In the robot's hip drive a servo hangs horn down over a floating plastic disc, which passes the torque on to a pinion. Design what goes between horn and disc.

Measure down from the horn's face. The horn is 28 mm across, with M2.5 threads on a 22 mm circle. At its centre are a 10 mm pilot, 2 mm high, and a screw head 5.4 mm across that reaches 3.8 mm. The disc is 28 mm across with a 12 mm bore, which lies loosely round a 10 mm cap on the pinion's axis. Its top is nominally 4 mm below the horn, and a slot 6 mm wide and 4.3 mm deep, its edges chamfered 0.4 mm, crosses it. Servo and pinion may be 0.5 mm out of line, and the height may be 0.5 mm out either way.

The torque is 5.5 N m at stall, in both directions. The servo is lowered into place blind, so the parts must simply drop together. We need ten a year.

The disc's slot wants a tongue, and the horn wants a flat flange, so the hub is a 28 mm ring with two dogs on it. It is turned from 6061, and the dogs are milled.

The pilot centres it in a 10.05 mm bore, which also clears the horn's own screw and splits the tongue into two dogs. They are 5.97 mm wide, for 0.03 mm of play in the slot.

Heights follow from the 4 mm gap. The flange takes 2 mm, and the dogs reach 5.8 mm below it, so 3.8 mm is in the slot and 0.5 mm is left at the bottom. The screw heads, 1.4 mm high, keep 0.6 mm to the disc. Either way, 0.5 mm of error still fits.

The dogs must drop in blind. The disc can lie 1 mm to one side round its cap and the servo 0.5 mm to the other, 1.5 mm in all. Sharp tips would be caught by the slot's chamfers only up to 0.4 mm out of line, 1.1 mm too little, so the long edges of the tips have 1.5 mm chamfers. Together with the slot's they catch 1.9 mm, and 3.8 - 0.4 - 1.5 = 1.9 mm of the dogs' height still bears in the slot, or 1.4 mm with the servo 0.5 mm high. At stall each dog then presses with 5.5 / 0.02 = 275 N on about 8 x 1.4 = 11 mm² of the slot's side. That is 25 MPa, which the disc's acetal bears.

Four M2.5 screws hold the flange, with heads beside the dogs. At stall each carries 5.5 / 0.011 / 4 = 125 N.

CAD program (CadQuery, mm):

```python
"""Yaw hub. z = 0 lies on the horn, whose pilot centres it. Its two dogs lie along X, and reach down into the disc's slot."""

import cadquery as cq

CLEAR = {2: 2.2, 2.5: 2.7, 3: 3.2}
HORN_D, CIRCLE, PILOT = 28, 22, 10
SLOT = (6, 4.3)
DOG_PLAY = 0.03
HUB_DOG = 5.8
DOG_LEAD = 1.5  # chamfers on the dogs' tips
HUB_FLANGE = 2

DOG_W = SLOT[0] - DOG_PLAY
HUB_BORE = PILOT + 0.05

side, tip = DOG_W / 2, -HUB_FLANGE - HUB_DOG

# flange and dogs, seen along X
section = (
    cq.Workplane("YZ")
    .polyline([
        (-HORN_D, 0),
        (-HORN_D, -HUB_FLANGE),
        (-side, -HUB_FLANGE),
        (-side, tip + DOG_LEAD),  # chamfers along the tips lead the dogs into the slot
        (-side + DOG_LEAD, tip),
        (side - DOG_LEAD, tip),
        (side, tip + DOG_LEAD),
        (side, -HUB_FLANGE),
        (HORN_D, -HUB_FLANGE),
        (HORN_D, 0),
    ])
    .close()
    .extrude(HORN_D, both=True)
)

hub = (
    cq.Workplane("XY")
    .circle(HORN_D / 2)
    .circle(HUB_BORE / 2)
    .extrude(tip)
    .faces(">Z")
    .edges(cq.selectors.RadiusNthSelector(0))
    .chamfer(0.4)
    .intersect(section)
    .faces(">Z")
    .workplane(origin=(0, 0, 0))
    .polarArray(CIRCLE / 2, 45, 360, 4)
    .hole(CLEAR[2.5])
)

result = hub
```
